- Seals the lid of a cable connector box against factory dust.
- The box is 200 mm wide and 152 mm long outside, of 2 mm sheet, with rear corners of 4 mm radius.
- Datum: the middle of the box's front edge; x across, y to the rear.
- A flat bridge level with the rim spans the box from y = 45 to 125.
- Four M4 lid screws pass into that bridge at x = ±45, y = 55 and 115.
- The lid is flat 2 mm sheet, and must sit 2 mm above rim and bridge when screwed down.
- The lid comes off for service and goes back on the same gasket.
- Yearly need: 300.

The screws are in the middle of the lid and the joint is round its edge. A plain frame would let the screws pull the lid down on the bridge and lift its rim. So each screw clamps the lid on a steel spacer, and I add two cross bars, one under each pair of screws, which hold the spacers in place and keep dust from the screw holes out of the box.

Closed-cell foam, 3 mm thick, is squeezed to 2 mm, by a third of its height. Frame and bars are 12 mm wide, enough to leave 2.5 mm of foam on each side of the spacers' 7 mm holes. The 2 mm rim lies under the frame's outermost 2 mm, so a gasket 2 mm out of place would bare it on one side. The screws prevent that: through their spacers, which fill the holes, they leave the gasket only 0.25 mm of play each way.

Foam alone would not stop the screws at 2 mm. Soft foam squeezed by a third pushes back with about 0.06 N/mm2, on the roughly 7000 mm2 that lie over rim and bridge some 420 N, or 105 N a screw; an M4 screw at only 1 N m pulls with 1 / (0.2 x 0.004) = 1250 N. It would crush the bars and bow the lid. So each of the four holes takes a steel spacer 2 mm thick, 7 mm outside and 4.5 mm in bore, which stops the lid at its height. I ask the box's designer to add these spacers to the box's parts, four to a box.

The outline follows the box, 200 x 152 mm. The three openings have 4 mm corners, which resist tearing when the gasket is handled. Laser cutting from sheet needs no die at 300 a year.

The part in build123d (millimetres):

```python
"""Box gasket. A frame with a bar under each pair of screws."""

from build123d import *

CLEAR = {3: 3.4, 4: 4.5, 5: 5.5, 6: 6.6, 8: 9, 10: 11, 16: 18}


def grid(du, dv, u=0.0, v=0.0):
    return [(u - du / 2, v - dv / 2), (u + du / 2, v - dv / 2), (u + du / 2, v + dv / 2), (u - du / 2, v + dv / 2)]


def oblong(u0, v0, u1, v1, r=0):
    return [(u0, v0, r), (u1, v0, r), (u1, v1, r), (u0, v1, r)]


SHEET, BEND_R = 2, 2
BOX_W = 200
BOX_L = 152
BOX_H = 132
BOX_LID_SCREWS = [(85, -BOX_H / 2 + 12), (85, BOX_H / 2 - 13)]
BRIDGE_Y = BOX_LID_SCREWS[1][0]
BRIDGE_L = 80
BOX_SEAL_W = 12
BOX_TOP_SCREWS = grid(90, BRIDGE_L - 20, 0, BRIDGE_Y)
GASKET_FREE = 3
SPACER_D = 7  # steel spacers, 2 mm thick, on which the screws clamp the lid


def sketch(corners, plane=Plane.XY):
    """A polygon through (u, v) or (u, v, corner radius)."""
    points = [c[:2] for c in corners]
    if sum(a[0] * b[1] - a[1] * b[0] for a, b in zip(points, points[1:] + points[:1])) < 0:
        points.reverse()
    with BuildSketch(plane) as outline:
        Polygon(*points, align=None)
        for u, v, radius in (c for c in corners if len(c) > 2 and c[2]):
            fillet(outline.vertices().sort_by_distance((u, v, 0))[0], radius)
    return outline.sketch


def disc(d, plane=Plane.XY, spots=((0, 0),)):
    with BuildSketch(plane) as outline:
        with Locations(*spots):
            Circle(d / 2)
    return outline.sketch


def prism(corners, low, high, plane=Plane.XY, mode=Mode.ADD):
    return extrude(sketch(corners, plane.offset(low)), high - low, dir=plane.z_dir, mode=mode)


def rounds(d, low, high, plane=Plane.XY, spots=((0, 0),), mode=Mode.ADD):
    return extrude(disc(d, plane.offset(low), spots), high - low, dir=plane.z_dir, mode=mode)


def make_box_lid(t=SHEET):
    """Laps over the box's rim all round."""
    half, corner = BOX_W / 2, BEND_R + SHEET
    with BuildPart() as lid:
        prism([(-half, 0), (half, 0), (half, BOX_L, corner), (-half, BOX_L, corner)], 0, t)
        rounds(CLEAR[4], 0, t, spots=BOX_TOP_SCREWS, mode=Mode.SUBTRACT)
    return lid.part


half, bars = BOX_W / 2 - BOX_SEAL_W, [BOX_SEAL_W / 2, BOX_TOP_SCREWS[0][1], BOX_TOP_SCREWS[2][1], BOX_L - BOX_SEAL_W / 2]
with BuildPart() as gasket:
    add(make_box_lid(GASKET_FREE))
    rounds(SPACER_D, 0, GASKET_FREE, spots=BOX_TOP_SCREWS, mode=Mode.SUBTRACT)
    for front, rear in zip(bars, bars[1:]):
        prism(oblong(-half, front + BOX_SEAL_W / 2, half, rear - BOX_SEAL_W / 2, 4), 0, GASKET_FREE, mode=Mode.SUBTRACT)

result = gasket.part
```
